On top of a survey drone, four upright posts hold a ring with a satellite antenna above an instrument platform. The ring's underside is 202 mm above the platform's top face, and the posts stand at the corners of a rectangle of 124 x 256 mm. Each end of a post is closed by a threaded plug, made to suit the post's bore, whose head takes up 1 mm of the height. Ring and antenna together weigh about 0.27 kg. In a hard landing that presses each post with only about 7 N, but the rotors shake the aircraft at about 32 Hz in a hover, and the antenna must not sway in step with them. At full throttle they reach 55 Hz. A cable is tied to one post. The mast stands in rain. 120 posts are needed a year.

Strength is no issue at 7 N, so stiffness picks the tube. I take the worse case, in which the thin ring lets the posts' upper ends turn freely. Four posts then give 4 × 3EI/L³.

For 10 mm tube with a 0.7 mm wall, I is 222 mm⁴. That makes 22 N/mm, and 0.27 kg on it sways at 46 Hz, clear of the rotors in a hover. On their way to full throttle they do pass 46 Hz, at about 70% of full thrust. The antenna then sways in step with them, so no climb may be held at that speed. An 8 mm tube of the same wall comes to 32 Hz, exactly the hover. This treats the platform as rigid; whatever that gives lowers the figure, and whatever the ring holds raises it. So the finished mast needs a tap test, and the frequency found there, not the 46 Hz, is the rotor speed at which no climb may be held.

The length is 200 mm, the 202 mm of height less two plug heads. With threads in the plugs the post stays a plain tube. It is sawn from 6061 stock and deburred, and anodised against the rain. Its 8.6 mm bore leaves room for a plug with a full M4 thread.

CAD program (build123d, mm):

```python
"""Mast post. Its lower end is z = 0, 1 mm above the platform's top face; DECK_Z (the platform's underside) and RING_TOP_Z are heights in the whole aircraft."""

from build123d import *

PLATE = 2
DECK_Z = 548
POST_D = 10
RING_TOP_Z = 754
POST_L = RING_TOP_Z - PLATE - DECK_Z - PLATE
POST_WALL = 0.7
POST_PLUG_HEAD = 1


def tube(d, wall, length):
    with BuildPart() as stock:
        with BuildSketch():
            Circle(d / 2)
            Circle(d / 2 - wall, mode=Mode.SUBTRACT)
        extrude(amount=length)
    return stock.part


with BuildPart() as post:
    add(tube(POST_D, POST_WALL, POST_L - 2 * POST_PLUG_HEAD))

result = post.part
```
